- Main board of a small robot: joins the battery, supplies, motor drivers and controller. Up to 5 A.
- Datum: middle of the wheel axle in plan; x left, y rearward, in mm. The board lies on a flat battery box, x ±55, y -19 to 47. The box's roof is open under the pins of the controller headers and encoder sockets.
- Battery tabs, 2.6 x 0.5 with the long side along y, come up at (-52.75, 22.4), (-52.75, 37.7), (27.6, -9.7) and (27.6, 5.6).
- Controller headers: 2 x 10 pins, pitch 2.54, centred at (±21.59, -4.6), long side along y.
- Encoder sockets: 1 x 6, pitch 2.54, centred at (±36.37, 0), along y.
- Spare port: 2 x 4 pins at (30, 50), long side along x.
- Slide switch at the rear left, reached by a finger: pegs at (43, 51.3) and (46, 51.3).
- M2 screws at (±41, -13).
- Motor clips stand beyond x ±47, within y ±13. Posts stand at (±29.3, 62.5). Behind the box, the battery cover's latches stand at x ±24 to ±40, y 48 to 54, and end 1.4 mm below the board.
- All pins 0.64 square. One a year.

This board replaces most of the wiring: battery tabs solder straight into it, and the controller and encoders plug in. It is FR4, 1.6 mm thick, lying flat on the box.

The outermost tabs set its width. They stand at x -52.75, and an edge at ±55.5 leaves 2.2 mm of board beyond their slots. The rear edge runs out to y 53.5, past the box, so that the slide switch sits where a finger reaches it. The whole is 111 x 72 mm.

Each side is notched from x 46.3 outward, within y ±13.6, which clears the motor clips by at least 0.3 mm, at the notch's rounded corners.

The tab slots are 3.4 x 1 mm, wide enough for four tabs to enter together. Pin holes are 1 mm, since a 0.64 mm square pin measures 0.9 mm over its corners. The spare port's pins are clipped to 1 mm under the board, which leaves 0.4 mm over the latch below them. The M2 screws get 2.2 mm holes, and two more of that size at (±25.5, 41.3) are spare.

The model, in CadQuery:

```python
"""Chassis board."""

import cadquery as cq

SIDES = (1, -1)  # left, right
DRIVE_X = 62.5
CASE_L = 27.4
BASE_R = 81.5
CELL_L = 50.3
ROW_STEP = 15.3
SHORT_Y = -2.05
LONG_Y = 30.05
CONTACT_T = 0.5
CONTACT_BOSS = (8, 4.5, 0.8)
CONTACT_SLOT = 0.9
COIL_FITTED = 4
CONTACT_ROOM = 2 * CONTACT_T + CONTACT_BOSS[2] + COIL_FITTED
LONG_X, SHORT_X = CELL_L + CONTACT_ROOM / 2, (CELL_L + CONTACT_ROOM) / 2
PCB_T = 1.6
PITCH = 2.54
PIN_HOLE = 1
HEADER_X, HEADER_Y, HEADER_PINS = 21.59, -4.6, 10
ENCODER_PINS = 6
CHASSIS_X, CHASSIS_Y, CHASSIS_CORNER, CHASSIS_NOTCH = 55.5, (-18.5, 53.5), 1.5, (46.3, 13.6)
CHASSIS_SCREW, CHASSIS_SPARE, PCB_HOLE_D, TAB_SLOT = (41, -13), (25.5, 41.3), 2.2, (3.4, 1)
POWER_SWITCH = (44.5, 51)
SWITCH_PEG = (1.5, 0.33)
SWITCH_PEG_D = 0.9
SPARE_PORT = (30, 50)
SPARE_PINS = 4
ENCODER_X = DRIVE_X - CASE_L + PITCH / 2


def both(x, y):
    return [(side * x, y) for side in SIDES]


def header_grid(x, y, rows=2, pins=HEADER_PINS):
    return [
        (x + (i - (rows - 1) / 2) * PITCH, y + (k - (pins - 1) / 2) * PITCH) for k in range(pins) for i in range(rows)
    ]


SECTIONS = ((-1, LONG_X, LONG_Y), (1, SHORT_X, SHORT_Y))  # the end with the single contacts, half length, middle
BATTERY_TABS = [(end * (x - CONTACT_SLOT / 2), y + row * ROW_STEP / 2) for end, x, y in SECTIONS for row in SIDES]

PIN_HOLES = [
    *(pin for x, y in both(HEADER_X, HEADER_Y) for pin in header_grid(x, y)),
    *(pin for x, y in both(ENCODER_X, 0) for pin in header_grid(x, y, 1, ENCODER_PINS)),
    *header_grid(*SPARE_PORT, SPARE_PINS, 2),
]
SWITCH_PEGS = [(POWER_SWITCH[0] + x, POWER_SWITCH[1] + y) for x, y in both(*SWITCH_PEG)]

board = (
    cq.Workplane("XY")
    .moveTo(0, sum(CHASSIS_Y) / 2)
    .rect(2 * CHASSIS_X, CHASSIS_Y[1] - CHASSIS_Y[0])
    .extrude(PCB_T)
    .pushPoints(both((CHASSIS_NOTCH[0] + BASE_R) / 2, 0))
    .rect(BASE_R - CHASSIS_NOTCH[0], 2 * CHASSIS_NOTCH[1])
    .cutThruAll()
    .edges("|Z")
    .fillet(CHASSIS_CORNER)
)
board = board.pushPoints(both(*CHASSIS_SCREW) + both(*CHASSIS_SPARE)).circle(PCB_HOLE_D / 2).cutThruAll()
board = board.pushPoints(PIN_HOLES).circle(PIN_HOLE / 2).cutThruAll()
board = board.pushPoints(SWITCH_PEGS).circle(SWITCH_PEG_D / 2).cutThruAll()
board = board.pushPoints(BATTERY_TABS).slot2D(*TAB_SLOT, 90).cutThruAll()

result = board
```
